The robot's right toe needs an emblem that says "electric" at a glance, in a colour that contrasts with the grey shoe. The toe is a smooth ABS dome with a 1.5 mm wall. Along the emblem's place its skin drops from 24 mm above the floor at the back to 20 mm above it at a point 12 mm further forward. Below the skin there is free room down to 15 mm above the floor, except at a lengthwise rib that meets the skin 26 to 27 mm out from the robot's middle plane; it starts 20 mm ahead of the waist axis and runs back from there, and a peg must miss it. The space on top is about 14 mm long and 13 mm wide. We can sink a bed into the skin to match your outline, but at least 0.9 mm of wall must remain. Children from three will pick at the edges, so it must not lift or turn. It goes on by hand. Quantity: 100,000 a year.

A lightning bolt reads at once and fits the space at 10 by 13 mm. Both faces follow the dome, so the edge is equally high all round: 0.6 mm stands proud, and 0.5 mm lies in the bed, where a fingernail can't get under it. A bed of 0.55 mm leaves 0.95 mm of the shoe's wall.

One 1.8 mm peg under the middle finds a hole in the toe and reaches down to 18 mm above the floor. The sunk outline stops the badge from turning, so a second peg isn't needed. I mould it in white ABS, the same plastic as the shoe, so cement bonds the two well.

The part in build123d (millimetres):

```python
"""Lightning badge."""

import math
from build123d import *

SHOE_PLAN = [(22.5, -37), (13.5, -34.6), (8.4, -26.5), (7, -14), (6.4, 1.5), (6.6, 15), (10.6, 24.5), (19, 28), (29, 25.5), (38.5, 16.5), (45, 3.5), (47.5, -10), (45, -22), (38.5, -30.5), (31, -35.2)]
SHOE_CROWN = (19.5, -1)
SHOE_SEAM_Z = 5
SHOE_HIGH = 20
SHOE_FULL = 2.2
BADGE_SUNK, BADGE_PROUD, CROSS_AT, CROSS_L, CROSS_W, CROSS_ANGLE = 0.55, 0.6, (23.8, -20.2), 15.6, 3.4, 38
LIGHTNING = [(25, -13.4), (29.1, -12.8), (27.2, -15.8), (31, -15.6), (23.3, -25.4), (24.8, -19.2), (20.9, -20)]
BADGE_PEGS, BADGE_PEG_D, BADGE_PEG_Z = {-1: CROSS_AT, 1: (24.4, -17.8)}, 1.8, 18


def step(point, distance, angle):
    return point[0] + distance * math.cos(math.radians(angle)), point[1] + distance * math.sin(math.radians(angle))


def spot(axis, u, v, h):
    """The point at h along an axis; u and v are the other two coordinates, in the order x, y, z."""
    return Vector(*{"x": (h, u, v), "y": (u, h, v), "z": (u, v, h)}[axis])


def outline(points, place):
    """A closed wire through (u, v) corners; a third number rounds that corner."""
    corners, runs = [place(p[0], p[1]) for p in points], []
    for k, here in enumerate(corners):
        radius = points[k][2] if len(points[k]) > 2 else 0
        back, on = (corners[k - 1] - here).normalized(), (corners[(k + 1) % len(corners)] - here).normalized()
        half = math.radians(back.get_angle(on)) / 2
        reach = radius / math.tan(half)
        runs.append([here + back * reach, here + (back + on).normalized() * radius * (1 / math.sin(half) - 1), here + on * reach] if radius else [here])
    edges = []
    for run, following in zip(runs, runs[1:] + runs[:1]):
        edges += [Edge.make_three_point_arc(*run)] if len(run) == 3 else []
        edges.append(Edge.make_line(run[-1], following[0]))
    return Wire(edges)


def curve(points, place):
    """A closed smooth wire through (u, v) points, in three stretches."""
    ring, third = [place(*p) for p in points], len(points) // 3
    whole = Edge.make_spline(ring, periodic=True, parameters=list(range(len(ring) + 1)))
    ways = [Vector(whole.geom_adaptor().DN(k, 1)) for k in range(0, len(ring) + 1, third)]
    return Wire([Edge.make_spline((ring + ring)[k * third:(k + 1) * third + 1], ways[k:k + 2], parameters=list(range(third + 1)), scale=False) for k in range(3)])


def grown(points, by):
    """The same corners, moved outward."""
    way = math.copysign(1, sum(a[0] * b[1] - a[1] * b[0] for a, b in zip(points, points[1:] + points[:1])))
    out = []
    for a, p, b in zip(points[-1:] + points[:-1], points, points[1:] + points[:1]):
        come, go = Vector(p[0] - a[0], p[1] - a[1]).normalized(), Vector(b[0] - p[0], b[1] - p[1]).normalized()
        shift = Vector(come.Y + go.Y, -come.X - go.X) * (way * by / (1 + come.dot(go)))
        out.append((p[0] + shift.X, p[1] + shift.Y, *(max(r + by * way * math.copysign(1, come.cross(go).Z), 0.1) for r in p[2:])))
    return out


def bar(u, v, length, width, angle):
    """The corners of a slanted rectangle about its middle."""
    return [step(step((u, v), a * length / 2, angle), b * width / 2, angle + 90) for a, b in ((-1, -1), (1, -1), (1, 1), (-1, 1))]


def prism(axis, points, start, end, draft=0, wire=outline):
    """An extrusion along an axis, true to size at its start and narrowing by the draft."""
    base = wire(points, lambda u, v: spot(axis, u, v, start))
    if not draft:
        return Solid.extrude(Face(base), spot(axis, 0, 0, end - start))
    tip = wire(grown(points, -abs(end - start) * math.tan(math.radians(draft))), lambda u, v: spot(axis, u, v, end))
    return Solid.make_loft([base, tip], ruled=True)


def peg(axis, at, d, start, end, draft=0):
    """A round pin or hole along an axis, d across at its start and narrowing by the draft."""
    plane = Plane(spot(axis, *at, start), x_dir=spot(axis, 0, 1, 0), z_dir=spot(axis, 0, 0, end - start))
    long = abs(end - start)
    return Solid.make_cone(d / 2, d / 2 - long * math.tan(math.radians(draft)), long, plane) if draft else Solid.make_cylinder(d / 2, long, plane)


def mound(axis, points, crown, start, high, full, inset=0):
    """A smooth dome over a closed outline, rising toward the crown point."""
    base, high, wires = grown(points, -inset) if inset else points, high - inset * math.copysign(1, high), []
    for size in (1, 0.985, 0.94, 0.86, 0.75, 0.61, 0.45, 0.29, 0.14):
        rise = (1 - size ** full) ** (1 / full)
        size *= 1 - 0.035 * rise
        ring = [(crown[0] + (u - crown[0]) * size, crown[1] + (v - crown[1]) * size) for u, v in base]
        wires.append(curve(ring, lambda u, v: spot(axis, u, v, start + high * rise)))
    return Solid.make_loft(wires)


def common(a, *others):
    for other in others:
        a = Part() + (a & other)
    return a


def shoe_dome(inset=0):
    return mound("z", SHOE_PLAN, SHOE_CROWN, SHOE_SEAM_Z, SHOE_HIGH, SHOE_FULL, inset)


def badge_prism(hand, more=0):
    """The bolt of the right toe or the cross of the left, both drawn on a right shoe."""
    shapes = [LIGHTNING] if hand > 0 else [bar(*CROSS_AT, CROSS_L, CROSS_W, way * CROSS_ANGLE) for way in (1, -1)]
    return Part() + [prism("z", grown(points, more), 10, 40) for points in shapes]


hand = 1

with BuildPart() as emblem:
    add(badge_prism(hand))
    add(Pos(0, 0, BADGE_PROUD) * shoe_dome(), mode=Mode.INTERSECT)
    add(Pos(0, 0, 0.05 - BADGE_SUNK) * shoe_dome(), mode=Mode.SUBTRACT)
    add(common(peg("z", BADGE_PEGS[hand], BADGE_PEG_D, BADGE_PEG_Z, 40), shoe_dome()))

result = emblem.part
```
